Two places in each prosthetic finger need the same small pin: one carries the pair of links that pull the finger closed, the other holds the end of its tendon.

- Both sit in printed nylon with a reamed hole of 1.94 mm, in a finger about 17 mm wide. The pin must stay put in the nylon.
- At the links: two eyes with 2.05 mm holes, 1 mm thick, 3.55 mm either side of the finger's middle. They swing on the pin, each in a slit 1.4 mm wide.
- At the tendon: one eye, 1.2 mm thick, with a 2.05 mm hole.
- The pin goes in from one side, up to a recess of 4.8 mm diameter whose floor is 7.6 mm from the middle. About 0.9 mm of depth is free there at the links and 0.6 mm at the tendon, but only 0.4 mm at the little finger's tendon.
- Load: 172 N on each link eye.
- Indoor use, with sweat and damp.
- Eight per hand, 1,200 a year.

At 172 N per eye, and with nylon on both sides of each slit, a 2 mm pin sees 172 / (2 x 3.14) = 27 MPa in shear. Bending adds more, because nylon gives. At worst it bears evenly on its 12.2 mm of the pin, with 2 x 172 / 12.2 = 28.2 N/mm. The 3.35 mm of nylon between slit and head, on average 2.375 mm from the eye's middle, then bends the pin with 28.2 x 3.35 x 2.375 = 224 N mm, which makes 224 / 0.785 = 285 MPa. Quenched and tempered 420 yields at about 600 MPa. Strength is no problem, so the fit decides the diameter: 2 mm presses into the 1.94 mm hole and runs freely in the 2.05 mm eyes.

I turn it from stainless 420 bar, bought quenched and tempered, which tolerates damp and some sweat and gives the swinging links a hard surface.

- The shank is 15 mm long and reaches almost across the finger, so that nylon supports it on both sides of every eye.
- A head of 4.5 x 0.6 mm stops it at the right depth and fills the recess. At the little finger's tendon it is too thick: it stands about 0.2 mm proud, which clears the next finger but can catch on cloth. `HEAD_T` must come down to 0.4 mm; a head that thin still stops the pin in all eight places.
- A chamfer 0.3 mm long leads the tip through nylon and eyes.
- A small centre in the head guides a punch or press.

The part in FreeCAD (millimetres):

```python
"""Cross pin."""

import FreeCAD as App
import Part
from FreeCAD import Vector

HEAD_T = 0.6
CROSS_D = 2
CROSS_LENGTH = 15
CROSS_HEAD = 4.5
CROSS_CENTRE = 1.2


def turned(*points):
    """A profile of (diameter, z) corners, revolved about z."""
    corners = [Vector(d / 2, 0, z) for d, z in points]
    profile = Part.Face(Part.makePolygon(corners + corners[:1]))
    return profile.revolve(Vector(0, 0, 0), Vector(0, 0, 1), 360)


def pin_profile(d, length, head):
    """A headed pin from its tip; the head bears on z = 0."""
    return [(d - 0.3, -length), (d, -length + 0.3), (d, 0), (head, 0), (head, HEAD_T)]


pin = turned((0, -CROSS_LENGTH), *pin_profile(CROSS_D, CROSS_LENGTH, CROSS_HEAD), (CROSS_CENTRE, HEAD_T), (0, HEAD_T - CROSS_CENTRE / 2))

result = pin
Part.show(result)
```
